If a stacker's lift chains are set too short, the fork carriage must run into something solid before it leaves the moving mast. Design that something; there is one on each side, so 400 a year.

It sits on the mast's upper cross web, a 10 mm steel plate 190 high. Measure from the web's lower edge and its load-side face. The carriage has a 15 mm thick side plate with a level shoulder, which spans 4 to 24 mm off the web: flat as far as 21, then an inside radius of 3. At full stroke the shoulder is 5 above the web's lower edge. Leave it free there, and catch it within 10 mm more. Above the shoulder the side plate carries on upward, 24 off the web.

With the rams at relief pressure, the shoulder pushes up with 25 kN.

A small block of plate, welded to the web in line with the shoulder, does this. It is plasma-cut from 15 mm S355, the same thickness as the plate that strikes it.

Its foot is 10 mm above the web's lower edge, so the shoulder passes full stroke by 5 before they meet. It stands 20 off the web, which leaves 4 to the carriage's side plate, and 1 to the start of the radius in its corner. The shoulder begins 4 off the web, so they overlap by 16: 25 kN / (16 × 15) = 104 MPa.

The block is 80 high at the web and 50 at its free edge, with a sloping top. The height is for the seam. The push acts 12 mm off the web, and bends the 80 by 15 root with only 25 kN × 12 / 16,000 mm³ = 19 MPa.

CAD program (build123d, mm):

```python
"""Carriage stop. On the upper web, in the way of the shoulder on the carriage's side plate.

Drawn from the side, with the mast down: x = 102 is the web's load-side face, y is the height above the floor,
with the web's lower edge at y = 1535, and the thickness runs along z.
"""

import math
from build123d import *

RAIL_W = 102
CHEEK_T = 15
STROKE = 1250  # of the rams; the forks go twice as far
OVERRUN, SHOULDER_Z, STOP_X = 5, 290, 82  # the carriage's shoulders meet their stops so far past the stroke


def outline(*corners):
    """A face through corners (u, v) or (u, v, radius)."""
    points, runs = [Vector(c[0], c[1]) for c in corners], []
    for k, c in enumerate(corners):
        p = points[k]
        a, b = (points[k - 1] - p).normalized(), (points[(k + 1) % len(points)] - p).normalized()
        if len(c) > 2 and c[2]:
            half = math.acos(a.dot(b)) / 2
            runs.append((p + a * (c[2] / math.tan(half)), p + (a + b).normalized() * (c[2] / math.sin(half) - c[2]), p + b * (c[2] / math.tan(half))))
        else:
            runs.append((p,))
    edges = []
    for run, after in zip(runs, runs[1:] + runs[:1]):
        if len(run) == 3:
            edges.append(Edge.make_three_point_arc(*run))
        if (after[0] - run[-1]).length > 1e-6:
            edges.append(Edge.make_line(run[-1], after[0]))
    face = Face(Wire(edges))
    return face if face.normal_at().Z > 0 else -face


foot = SHOULDER_Z + STROKE + OVERRUN
with BuildPart() as p:
    with BuildSketch():
        add(outline((STOP_X, foot), (RAIL_W, foot), (RAIL_W, foot + 80), (STOP_X, foot + 50)))
    extrude(amount=CHEEK_T)

result = p.part
```
